- Turns three moving contacts together through 50° in a 600 V switch, close to the arcs.
- Datum: turning axis, x0 at the middle contact.
- Contacts: copper blades, 2 x 10 x 72 mm, centred on the axis at x−30, 0 and 30, with small notches at mid-length. Closed, they lie level; as they open, their ends on the plunger's side rise. Between them 50.8 mm over surfaces is needed.
- Bearings: 14.3 mm bores in walls at x±45. Barriers at x±15, 3.2 mm thick at most, have slots 15 mm wide.
- Drive: a 2 mm steel fork at x48.1 to 50.1, with a 10.2 mm slot that runs along the contacts, which must not slip off sideways. Beyond it a coil spring sweeps across the axis, from x52.85 outward. A hand that frees stuck contacts can put 10 N m on it.
- Auxiliary switch: plunger at x−52.45, 16.1 mm beside the axis, its free top 5.8 mm below. It must be pressed by 2.1 mm when the contacts are closed.
- 50,000 a year.

Arcs burn beside this part, so I choose phenolic, which doesn't melt. It is pressed round the three blades; their notches fill and lock them in place.

The shaft is 14 mm thick. At 10 N m its torsion is 16 x 10,000 / (π x 14³) = 19 MPa. The paddle for the fork, 18 x 10 mm, takes more: 10,000 / (0.24 x 18 x 10²) = 23 MPa. Phenolic breaks at about 50 MPa, and sharp inner corners can double the stress to 46 MPa. That is too close, as a broken rotor can leave contacts closed with the handle at OFF. So the corners at the paddle's foot have a 0.8 mm radius, those at the hubs 1 mm and those at the ribs 0.5 mm. By the handbook's factors for stepped shafts, the stress then rises about 1.6 times at the paddle's foot, to 37 MPa, and to no more at the hubs and ribs. That leaves a quarter of the strength in hand.

The shaft ends at x47.3, as from x48 the paddle's radius would reach 0.7 mm into the fork's place. It goes no further back, as the paddle starts at x46.9 and has to stay joined to the shaft's whole end. Behind the paddle the bearing is too near for such a radius, so the shaft flares there at 45°. The corners of the flange and the cam stay sharp, as they carry almost no load.

A plain path between neighbouring blades is 28 mm, and 36 mm with the hubs that hold them. That is short of 50.8 mm. Two ribs of 24 mm diameter in each gap add 5 mm on each of four sides, and the path becomes 56 mm. The radii in the corners shorten it to 54 mm, which is still enough. The ribs also run beside the barriers and take end thrust.

At the right end is a paddle, 18 x 10 mm, for the fork, with a flange outside it that keeps the fork on. At the left end a cam reaches past the plunger. Its face is 7.9 mm below the axis when closed, so it presses the plunger by 2.1 mm.

The model, in FreeCAD:

```python
"""Rotor."""

import math

import FreeCAD as App
import Part
from FreeCAD import Vector

LATCH_PLAY = 0.2
BRACKET_X = 64.8
ROCKER_T = 2
ROCKER_SPAN = 24.5
ROCKER_X = BRACKET_X - LATCH_PLAY - ROCKER_T / 2 - ROCKER_SPAN / 2  # middle of the U-shaped steel part whose inner leg is the fork, from the box's middle
BASE_X = -10
POLE_PITCH = 30
POLES = [-POLE_PITCH, 0, POLE_PITCH]
SIDE = 1.5 * POLE_PITCH
ROTOR_D, ROTOR_RIB_R, PADDLE_W, PADDLE_T = 14, 12, 18, 10
BLADE_L, BLADE_W, BLADE_T = 72, 10, 2
AUX_X = -SIDE - 2.3
AUX_T = 10.3
PLUNGER_Y = -16.1
CAM_H = 7.9
HUB_CORNER, RIB_CORNER, PADDLE_CORNER = 1, 0.5, 0.8  # radii of the inner corners, as phenolic is brittle

ORIGIN = Vector(0, 0, 0)
X_AXIS = Vector(1, 0, 0)
Y_AXIS = Vector(0, 1, 0)


def edges_along(shape, axis):
    """The straight edges of a shape that run along an axis."""
    return [e for e in shape.Edges if abs(e.tangentAt(e.FirstParameter).dot(axis)) > 0.999]


def drafted_block(x, y, length, width, height):
    """A block that reaches height to each side of z = 0 and narrows by 1.5 degrees both ways."""
    inset = height * math.tan(math.radians(1.5))
    a, b = length / 2, width / 2
    half = Part.makeWedge(-a, 0, -b, -b + inset, -a + inset, a, height, b, b - inset, a - inset)
    upper = half.rotated(ORIGIN, X_AXIS, 90)
    lower = half.rotated(ORIGIN, X_AXIS, -90)
    return upper.fuse(lower).translated(Vector(x, y, 0))


def rotor_body():
    """The rotor without the room for its blades; they lie along y."""
    r, shoulder = ROTOR_D / 2, ROCKER_X - ROCKER_SPAN / 2 - ROCKER_T / 2 - BASE_X - 0.1
    start = AUX_X - AUX_T + 1
    ribs = [x + side * (POLE_PITCH / 2 - 3.2) for x in POLES for side in (-1, 1)][1:]  # they lengthen the creepage and take end thrust
    discs = [(x, 4.5, 11, HUB_CORNER) for x in POLES]  # place, half width, radius, inner corners
    discs += [(x, 1.6, ROTOR_RIB_R, RIB_CORNER) for x in ribs]
    lean = math.radians(2)  # of the discs' sides
    last = Vector(start + 0.2, r, 0)
    outline = [Part.makeLine(Vector(start, 0, 0), last)]
    for x, half, radius, corner in sorted(discs):
        foot, top = half - r * math.tan(lean), half - radius * math.tan(lean)
        reach = corner * math.tan(math.radians(44))  # from the corner to each end of its arc
        side, up = foot - reach * math.sin(lean), r + reach * math.cos(lean)
        # the middle of the arc
        mid = foot + reach - corner * math.cos(math.radians(46))
        mid_up = r + corner * (1 - math.sin(math.radians(46)))
        left = [Vector(x - foot - reach, r, 0), Vector(x - mid, mid_up, 0), Vector(x - side, up, 0)]
        right = [Vector(x + side, up, 0), Vector(x + mid, mid_up, 0), Vector(x + foot + reach, r, 0)]
        outline.append(Part.makeLine(last, left[0]))
        outline.append(Part.Arc(*left).toShape())
        outline += Part.makePolygon([left[2], Vector(x - top, radius, 0), Vector(x + top, radius, 0), right[0]]).Edges
        outline.append(Part.Arc(*right).toShape())
        last = right[2]
    end = shoulder + 0.1 - PADDLE_CORNER  # the radius at the paddle's foot stops short of the fork
    outline += Part.makePolygon([  # the shaft flares behind the paddle, and its core runs on into the paddle
        last,
        Vector(end - 0.75, r, 0),
        Vector(end + 0.25, r + 1, 0),
        Vector(shoulder + 1, r + 1, 0),
        Vector(shoulder + 1, 0, 0),
        Vector(start, 0, 0),
    ]).Edges
    rotor = Part.Face(Part.Wire(outline)).revolve(ORIGIN, X_AXIS, 360)

    floor = PADDLE_T / 2 - 0.02  # just under the paddle's face, so that the faces cross cleanly
    # room for the fork; its round edge leaves the radius at the paddle's foot
    corners = [(end, floor), (end + 8, floor), (end + 8, 12), (end - 0.2, 12), (end, floor)]
    room = Part.Face(Part.makePolygon([Vector(x, -12, z) for x, z in corners])).extrude(Vector(0, 24, 0))
    room = room.makeFillet(PADDLE_CORNER, edges_along(room, Y_AXIS))
    rotor = rotor.cut(room).cut(room.rotated(ORIGIN, X_AXIS, 180))

    flange_x, flange_r = shoulder + ROCKER_T + 1.2, PADDLE_W / 2 + 1.5
    flange_top = 1 - flange_r * math.tan(lean)
    # this flange keeps the steel fork on the paddle
    flange = Part.Face(Part.makePolygon([
        Vector(flange_x - 1, 0, 0),
        Vector(flange_x + 1, 0, 0),
        Vector(flange_x + flange_top, flange_r, 0),
        Vector(flange_x - flange_top, flange_r, 0),
        Vector(flange_x - 1, 0, 0),
    ])).revolve(ORIGIN, X_AXIS, 360)
    # cam for the auxiliary switch
    cam = drafted_block(AUX_X - AUX_T / 2, PLUNGER_Y / 2 - 2.5, 6, 5 - PLUNGER_Y, CAM_H)
    # the paddle that the fork turns
    paddle = drafted_block(shoulder + ROCKER_T / 2, 0, ROCKER_T + 2.2, PADDLE_W, PADDLE_T / 2)
    return rotor.fuse(cam).fuse(paddle).fuse(flange)


def make_blade():
    blade = Part.makeBox(BLADE_T, BLADE_L, BLADE_W, Vector(-BLADE_T / 2, -BLADE_L / 2, -BLADE_W / 2))
    blade = blade.makeFillet(2, edges_along(blade, X_AXIS))
    for z in (BLADE_W / 2, -BLADE_W / 2):  # notches key it in the rotor
        blade = blade.cut(Part.makeCylinder(1.2, BLADE_T, Vector(-BLADE_T / 2, 0, z), X_AXIS))
    return blade


blade = make_blade()
rotor = rotor_body()
for x in POLES:
    rotor = rotor.cut(blade.translated(Vector(x, 0, 0)))

result = rotor.removeSplitter()
Part.show(result)
```
